- Holds a large sheet-metal side panel at a fixed distance from a machine's cast base, at a point between the panel's end fixings.
- Datum: the milled pad on the base. It has an M8 thread, square to its face, which begins with a relief 9 mm across and 3.1 mm deep. The hole is 15.75 mm deep in all.
- The panel's inner face lies 70.1 mm from the pad. The panel is 1.9 mm thick.
- A knob screw, M6 with 12 mm of thread, goes through the panel from outside and is undone by hand at each service. The post must not come loose with it.
- Load: pushes and pulls on the panel, along the post. The panel's weight hangs on other screws.
- Dry factory air. 600 a year.

This is a spacer with a thread at each end. It is turned from hexagon bar, 12.7 mm across flats, so a spanner can tighten it without extra milling. Free-cutting steel suits a part that is all turning and threading; zinc keeps rust off.

The hexagon is 70.1 long, which is the distance from pad to panel. An M8 stud, 12 long, screws into the base. The relief in the pad takes the run-out of the stud's thread, so the shoulder seats flat, and 12 - 3.1 = 8.9 mm of thread still hold. Round the 9 mm relief, the hexagon bears on a rim at least (12.7 - 9)/2 = 1.85 wide.

The outer end has an M6 thread, 13.1 deep, on the post's axis; into a solid end the knob couldn't be screwed at all. The knob enters by 12 - 1.9 = 10.1, so it clamps the panel before it reaches the bottom. The larger M8 thread, tightened by spanner, stays put when the knob is turned by hand.

The model, in build123d:

```python
"""Panel post."""

import math
from build123d import *

T = 1.9
WIDTH = 1300
LINING = WIDTH / 2 - T
PAD_X = 578
RIGHT = (1, 0, 0)
BACK = (0, 1, 0)
UP = (0, 0, 1)
DOWN = (0, 0, -1)
ALONG, CUT = {"X": RIGHT, "Y": BACK, "Z": UP}, Mode.SUBTRACT


def about(centre, size):
    return centre - size / 2, centre + size / 2


def span(size):
    """A size lies about zero; a pair of ends is put in order."""
    return tuple(sorted(size)) if isinstance(size, (tuple, list)) else about(0, size)


def extent(ends):
    return span(ends)[1] - span(ends)[0]


def polar(radius, degrees, centre=(0, 0)):
    return centre[0] + radius * math.cos(math.radians(degrees)), centre[1] + radius * math.sin(math.radians(degrees))


def hexagon(across_flats):
    return [polar(across_flats / math.sqrt(3), 60 * k) for k in range(6)]


def workplane(axis, at):
    """Sketches across X are drawn in y and z, across Y in x and z, across Z in x and y."""
    return {"X": Plane.YZ, "Y": Plane.XZ, "Z": Plane.XY}[axis].offset(-at if axis == "Y" else at)


def outline(points):
    """The sketch through corners (u, v) or (u, v, radius)."""
    corners, arcs = [Vector(*point[:2]) for point in points], []
    for k, (here, point) in enumerate(zip(corners, points)):
        if len(point) > 2 and point[2]:
            back, on = (corners[k - 1] - here).normalized(), (corners[(k + 1) % len(corners)] - here).normalized()
            half = math.radians(back.get_angle(on)) / 2
            leg, rise = point[2] / math.tan(half), point[2] / math.sin(half) - point[2]
            arcs.append([here + back * leg, here + (back + on).normalized() * rise, here + on * leg])
        else:
            arcs.append([here])
    edges = []
    for arc, following in zip(arcs, arcs[1:] + arcs[:1]):
        if len(arc) > 1:
            edges.append(Edge.make_three_point_arc(*arc))
        if (following[0] - arc[-1]).length > 1e-6:
            edges.append(Edge.make_line(arc[-1], following[0]))
    return Face(Wire(edges))


def prism(axis, points, along, mode=Mode.ADD):
    prisms(axis, [points], along, mode)


def prisms(axis, outlines, along, mode=Mode.ADD):
    """A pattern of sketches in one extrusion."""
    extrude([workplane(axis, span(along)[0]) * outline(points) for points in outlines], extent(along), dir=ALONG[axis], mode=mode)


def rounds(axis, d, along, centres=((0, 0),), mode=Mode.ADD):
    """Round bosses at centres in the sketch."""
    circles = [workplane(axis, span(along)[0]).location * Pos(*centre) * Face(Wire.make_circle(d / 2)) for centre in centres]
    extrude(circles, extent(along), dir=ALONG[axis], mode=mode)


def screw_holes(piece):
    """Cuts the holes that HOLES lists for this piece."""
    for kind in ("counterbore", "clear", "tapped"):
        if tools := [Solid.make_cylinder(d / 2, depth, Plane(mouth, z_dir=way)) for what, d, depth, mouth, way in HOLES[piece] if what == kind]:
            add(tools, mode=CUT)


piece = "Panel post"
seat = PAD_X
HOLES = {piece: [("tapped", 6, 15 - T, (0, 0, LINING - seat), DOWN)]}  # M6 for the knob screw, drawn at the thread's full diameter

with BuildPart() as post:
    prism("Z", hexagon(12.7), (0, LINING - seat))
    rounds("Z", 8, (-12, 0))
    screw_holes(piece)

result = post.part
```
